This member is front leg and back upright in one, on the right of a folding garden chair that stands in the rain. We need 20,000 a year. Datum: floor at the toe, x rearward, z up, mm. It fills the 21 mm between the cross bars' shoulders and the pivot packing outside.

- Seat axle, 10 mm, turning, at (325, 395); its bolt head, 14.5 × 2, must sit below the outer face.
- Armrest axle, 10 mm, pressed through at (410, 590).
- Guide pin, 12 mm with grooved end, 17.5 deep in the outer face at (225, 226).
- Tenons 35 × 8 × 14 enter the inner face. Bar centres: (120, 96) at 49°, (429, 611) and (504, 831) at 71.2°; each tenon lies 4 mm forward of its bar's centre.
- A stop bears on the front edge at (199, 233), sloping 52.5°.

Worst bending load: 205 N rearward, square to the back, at the top bar.

The points lie on a curve, so I rout the post from planed acacia board with the grain at 60 degrees, close to its main run. Bending is worst at the seat axle: 205 N × 470 mm ≈ 96 N·m. The post is about 44 mm deep there, which gives about 16 MPa with the hole taken out.

The front edge passes through the stop point at the stop's own slope, so the load lands flat. The foot has a level sole and a rounded toe.

Mortises are 15 mm deep, one more than the tenons, and leave 6 mm of wood. The cutter leaves round corners, so each mortise has two corner reliefs, hidden under the bar's shoulder, to let the square tenon edges in.

The seat axle runs in 10.2 mm, with a 15.5 × 2.3 mm recess for the bolt head. The armrest axle is pressed into 9.9 mm, and the guide pin into a blind 11.9 mm hole. Long edges are rounded to 2 mm.

The part in OpenSCAD (millimetres):

```openscad
// Right post.

$fn = 96;

FRAME_T = 21;  // posts and rear legs
EASE = 2;  // radius of the edges
BAR_W = 35;  // stretchers and back rails
BAR_T = 16;
BAR_EASE = 3;
TENON_T = 8;
GLUE_GAP = 0.2;
MORTISE_DEPTH = 15;
MORTISE_L = BAR_W + GLUE_GAP;
MORTISE_W = TENON_T + GLUE_GAP;
MORTISE_R = BAR_EASE + GLUE_GAP / 2;
TENON_OFF = (BAR_T - TENON_T) / 2;  // from the bar's middle, away from the near edge of its post or leg
SLAT_T = 12;
PIN_IN = 17.5;
SINK_D = 15.5;  // seat of a bolt's head
SINK_DEPTH = 2.3;
PIN_HOLE = 11.9;
AXLE_HOLE = 10.2;
NUT_HOLE = 9.9;
TOE = [0, 8];
TOE_RISE = 44.5;
STOP = [199, 233];  // the upper rear stretcher bears on the posts at the stop
POST_FRONT = [TOE_RISE, [TOE, STOP, [353, 500], [494, 881]]];
POST_REAR = [45.5, [[64, 0], [201, 155], [391, 482], [526, 871]]];
POST_GRAIN = 60;
POST_TOP_R = 3;
TOE_R = 10;
SOLE_R = 3;
HEEL_R = 15;
SEAT_PIVOT = [325, 395];
BACK_FOOT = [397, 580];  // lower front corner of the slats, their angle and length
BACK_RISE = 71.2;
BACK_L = 312;
BACK_RAIL_IN = 40;  // from the slats' ends
BACK_PILOTS = [BACK_RAIL_IN, BACK_L - BACK_RAIL_IN];
FRONT_BAR = [[120, 96], 49];
BACK_BARS = [for (x = BACK_PILOTS) [step(BACK_FOOT, BACK_RISE, x, -SLAT_T - BAR_T / 2), BACK_RISE]];
POST_BARS = concat([FRONT_BAR], BACK_BARS);
GUIDE_PIN = [225, 226];  // in the middle of the crossing
ARM_PIVOT = [410, 590];

SAG = 0.01;  // of the outline's facets
EASE_STEPS = 8;  // facets across an eased edge
eps = 0.01;

function dir(angle) = [cos(angle), sin(angle)];

// A point of the side view, so far along and to the left of a direction.
function step(point, angle, along, across = 0) =
    point + along * dir(angle) + across * dir(angle + 90);

// An arc is [centre, radius, first angle, last angle]. The outline runs counterclockwise,
// the angles are those of its outward normal, and the radius of a hollow arc is negative.

// Arcs through the points, each tangent to the one before, with the outside on the right.
function tangent_arcs(heading, points, i = 0) =
    i == len(points) - 1 ? [] :
    let (
        chord = points[i + 1] - points[i],
        rise = atan2(chord.y, chord.x),
        r = norm(chord) / (2 * sin(rise - heading)),
        next = 2 * rise - heading
    )
    concat(
        [[step(points[i], heading, 0, r), r, heading - 90, next - 90]],
        tangent_arcs(next, points, i + 1)
    );

// The same arcs with the outside on the left.
function reversed(arcs) = [
    for (i = [len(arcs) - 1 : -1 : 0])
        let (a = arcs[i]) [a[0], -a[1], a[3] + 180, a[2] + 180]
];

// Centre of the fillet between an arc and a straight edge; a corner is [point, normal of the straight edge, radius].
function fillet_centre(corner, arc) =
    let (
        r = corner[2],
        along = dir(corner[1] + 90),
        start = corner[0] - r * dir(corner[1]),
        w = start - arc[0],
        b = w * along
    )
    start + (sign(b) * sqrt(b * b - w * w + pow(arc[1] - r, 2)) - b) * along;

// Angle at which a fillet meets an arc.
function fillet_angle(centre, r, arc) =
    let (v = (centre - arc[0]) / (arc[1] - r)) atan2(v.y, v.x);

// A curved edge with a fillet at both ends.
function rounded_edge(arcs, first, second) =
    let (
        last = len(arcs) - 1,
        c1 = fillet_centre(first, arcs[0]),
        c2 = fillet_centre(second, arcs[last]),
        a1 = fillet_angle(c1, first[2], arcs[0]),
        a2 = fillet_angle(c2, second[2], arcs[last])
    )
    concat(
        [[c1, first[2], first[1], a1]],
        [for (i = [0 : last])
            [arcs[i][0], arcs[i][1], i == 0 ? a1 : arcs[i][2], i == last ? a2 : arcs[i][3]]],
        [[c2, second[2], a2, second[1]]]
    );

// A leg between two curved edges, with a level sole and a blunt toe. Straight lines join its runs of arcs.
function side_outline(first, second, top_r) =
    let (
        front = first[1],
        rear = second[1],
        front_top = front[len(front) - 1],
        rear_top = rear[len(rear) - 1],
        top = front_top - rear_top,
        top_normal = atan2(top.y, top.x) - 90
    )
    [
        [[[front[0].x + SOLE_R, SOLE_R], SOLE_R, 180, 270]],
        rounded_edge(
            tangent_arcs(second[0], rear),
            [rear[0], -90, HEEL_R],
            [rear_top, top_normal, top_r]
        ),
        rounded_edge(
            reversed(tangent_arcs(first[0], front)),
            [front_top, top_normal, top_r],
            [front[0], 180, TOE_R]
        )
    ];

function arc_steps(arc) =
    ceil(abs(arc[3] - arc[2]) / (2 * acos(1 - SAG / abs(arc[1]))));

function outline_points(outline, inset) = [
    for (run = outline)
        for (k = [0 : len(run) - 1])
            let (a = run[k], n = arc_steps(a))
                for (i = [(k == 0 ? 0 : 1) : n])
                    a[0] + (a[1] - inset) * dir(a[2] + (a[3] - a[2]) * i / n)
];

// A board of that outline, centred on Z, with its edges rounded.
module eased_board(outline, t, r) {
    levels = concat(  // [height, inset]
        [for (i = [0 : EASE_STEPS]) let (a = 90 * i / EASE_STEPS - 90)
            [-t / 2 + r + r * sin(a), r * (1 - cos(a))]],
        [for (i = [0 : EASE_STEPS]) let (a = 90 * i / EASE_STEPS)
            [t / 2 - r + r * sin(a), r * (1 - cos(a))]]
    );
    n = len(outline_points(outline, 0));
    top = len(levels) - 1;
    points = [
        for (level = levels)
            for (p = outline_points(outline, level[1])) [p.x, p.y, level[0]]
    ];
    sides = [
        for (j = [0 : top - 1])
            for (i = [0 : n - 1])
                let (
                    a = j * n + i,
                    b = j * n + (i + 1) % n
                )
                    for (face = [[a, a + n, b + n], [a, b + n, b]]) face
    ];
    polyhedron(
        points = points,
        faces = concat(
            [[for (i = [0 : n - 1]) i]],
            sides,
            [[for (i = [n - 1 : -1 : 0]) top * n + i]]
        ),
        convexity = 6
    );
}

// The side view on a board whose grain runs along X and whose origin is on the guide pin.
module side_view(grain) {
    rotate(-grain)
        translate(-GUIDE_PIN)
            children();
}

// About the bar's middle. Under the shoulder the cutter runs out at both corners, to let the tenon's square edges in.
module mortise() {
    translate([0, TENON_OFF])
        square([MORTISE_L - 2 * MORTISE_R, MORTISE_W], center = true);
    for (s = [-1, 1])
        translate([s * (MORTISE_L / 2 - MORTISE_R), TENON_OFF - MORTISE_R / 2])
            hull()
                for (e = [-1, 1])
                    translate([0, e * (MORTISE_W - MORTISE_R) / 2])
                        circle(r = MORTISE_R);
}

// A hole from the outer face down.
module hole(point, d, depth) {
    translate([point.x, point.y, FRAME_T / 2 - depth])
        cylinder(d = d, h = depth + eps);
}

// The outer face is up.
module left_post() {
    side_view(POST_GRAIN)
        difference() {
            eased_board(side_outline(POST_FRONT, POST_REAR, POST_TOP_R), FRAME_T, EASE);

            for (bar = POST_BARS)
                translate([bar[0].x, bar[0].y, -FRAME_T / 2 - eps])
                    rotate(bar[1])
                        linear_extrude(MORTISE_DEPTH + eps)
                            mortise();

            hole(SEAT_PIVOT, AXLE_HOLE, FRAME_T + eps);
            hole(SEAT_PIVOT, SINK_D, SINK_DEPTH);
            hole(ARM_PIVOT, NUT_HOLE, FRAME_T + eps);
            hole(GUIDE_PIN, PIN_HOLE, PIN_IN);
        }
}

mirror([0, 0, 1])
    left_post();
```
